- Drives a timing belt from a servo motor's shaft.
- Datum: the shaft's outer end.
- Belt: HTD 5M, 15 mm wide, its middle 10.5 mm inward; one turn moves it 125 mm.
- Shaft: 14 h6, with a 5 x 5 x 20 mm key that stands 2 mm out, from 3 to 23 mm inward. The pulley may not stand past the shaft's end, and must come off again with a puller.
- Side flanges: two separate steel discs, 1 mm thick, bore 31 mm, one against each end of the teeth.
- Room: 27 mm along the shaft, 50 mm across.
- Load: 3.82 N m peak, 192 N at the belt, both ways; 74 N along the shaft.
- 20,000 a year.

125 mm a turn at 5 mm pitch gives 25 teeth, 38.65 mm across. Toothed 6061-T6 bar already has that profile, so each pulley is sawn off, turned and broached, with no tooth cutting.

The teeth are 17 mm long, 1 mm more than the belt on each side. With a flange and a 1 mm lip at both ends the pulley is 21 mm long, and sits flush with the shaft with the belt's middle where it belongs. Each lip is staked outward to 33 mm over the flange's 31 mm bore, so the flanges need no screws.

The key presses on about 2 x 15 mm of keyway. At peak torque that is 546 N / 30 mm² = 18 MPa, low for this alloy. Two M4 set screws hold the pulley along the shaft, one on the key and one 86.4° round. That angle is six teeth, so both holes are centred on tooth gaps.

The part in build123d (millimetres):

```python
"""Pulley. z = 0 is its inner end, toward the motor; the shaft's outer end lies at z = 21. Before the flanges are staked, the metal of each lip stands up as a rim on its end face."""

import math
from build123d import *

LEAD_IN = 0.5
KEY_W = 5
HUB_KEY_DEPTH = 2.3
PULLEY_TEETH, BELT_PITCH, PITCH_LINE = 25, 5, 0.57
PULLEY_D = PULLEY_TEETH * BELT_PITCH / math.pi - 2 * PITCH_LINE
GAP_DEPTH, GAP_TOP, GAP_ROOT, GAP_R, TIP_R = 2.16, 3.4, 3, 1.4, 0.45
PULLEY_FACE, PULLEY_BORE = 17, 14.02
RIM_T = 1
RIM_BORE = 31
RIM_SEAT_D, LIP_D, LIP_H = RIM_BORE - 0.1, 33, 1
RIM_RIDGE, RIDGE_H = 1.5, 0.6  # before staking
PULLEY_L = PULLEY_FACE + 2 * (RIM_T + LIP_H)
SET_SCREW = 4
SET_SCREW_TURN = 6 * 360 / PULLEY_TEETH


def spun(point, degrees):
    """The point turned about z; what follows x and y stays."""
    c, s = math.cos(math.radians(degrees)), math.sin(math.radians(degrees))
    return (point[0] * c - point[1] * s, point[0] * s + point[1] * c, *point[2:])


def outline(corners, plane=Plane.XY):
    """A face through corners (x, y) or (x, y, radius)."""
    area = sum(a[0] * b[1] - a[1] * b[0] for a, b in zip(corners, corners[1:] + corners[:1]))
    with BuildSketch() as face:
        Polygon(*[c[:2] for c in corners[:: 1 if area > 0 else -1]], align=None)
        for radius in sorted({c[2] for c in corners if c[2:]} - {0}):
            spots = [c[:2] for c in corners if c[2:] == (radius,)]
            fillet([v for v in face.vertices() if any(math.dist((v.X, v.Y), s) < 1e-4 for s in spots)], radius)
    return plane * face.sketch


def section(corners):
    """Half a section (radius, z), to revolve about z."""
    return outline(corners, Plane.XZ)


def pulley_corners():
    """The HTD 5M outline; a gap lies on the x axis."""
    top = (PULLEY_D / 2 - GAP_TOP / 2 * math.sin(math.pi / PULLEY_TEETH)) / math.cos(math.pi / PULLEY_TEETH)
    root = PULLEY_D / 2 - GAP_DEPTH
    gap = [(top, -GAP_TOP / 2, TIP_R), (root, -GAP_ROOT / 2, GAP_R), (root, GAP_ROOT / 2, GAP_R), (top, GAP_TOP / 2, TIP_R)]
    return [spun(c, 360 * k / PULLEY_TEETH) for k in range(PULLEY_TEETH) for c in gap]


staked = True

seat, bore = RIM_SEAT_D / 2, PULLEY_BORE / 2
if staked:
    end = [(bore + LEAD_IN, 0), (LIP_D / 2 - 0.4, 0), (LIP_D / 2, 0.4), (LIP_D / 2, LIP_H), (seat, LIP_H)]
else:
    end = [(bore + LEAD_IN, 0), (seat - RIM_RIDGE - RIDGE_H, 0), (seat - RIM_RIDGE, -RIDGE_H), (seat, -RIDGE_H)]
end = [(bore, LEAD_IN), *end]
with BuildPart() as pulley:
    extrude(outline(pulley_corners(), Plane.XY.offset(LIP_H + RIM_T)), PULLEY_FACE)
    Hole(bore + 1)
    revolve(section(end + [(r, PULLEY_L - z) for r, z in reversed(end)]), Axis.Z)
    Box(bore + HUB_KEY_DEPTH, KEY_W, 3 * PULLEY_L, align=(Align.MIN, Align.CENTER, Align.CENTER), mode=Mode.SUBTRACT)
    for turn in (0, SET_SCREW_TURN):
        with BuildSketch(Plane((0, 0, PULLEY_L / 2), z_dir=spun((1, 0, 0), turn))):
            Circle(SET_SCREW / 2)
        extrude(amount=PULLEY_D, mode=Mode.SUBTRACT)

result = pulley.part
```
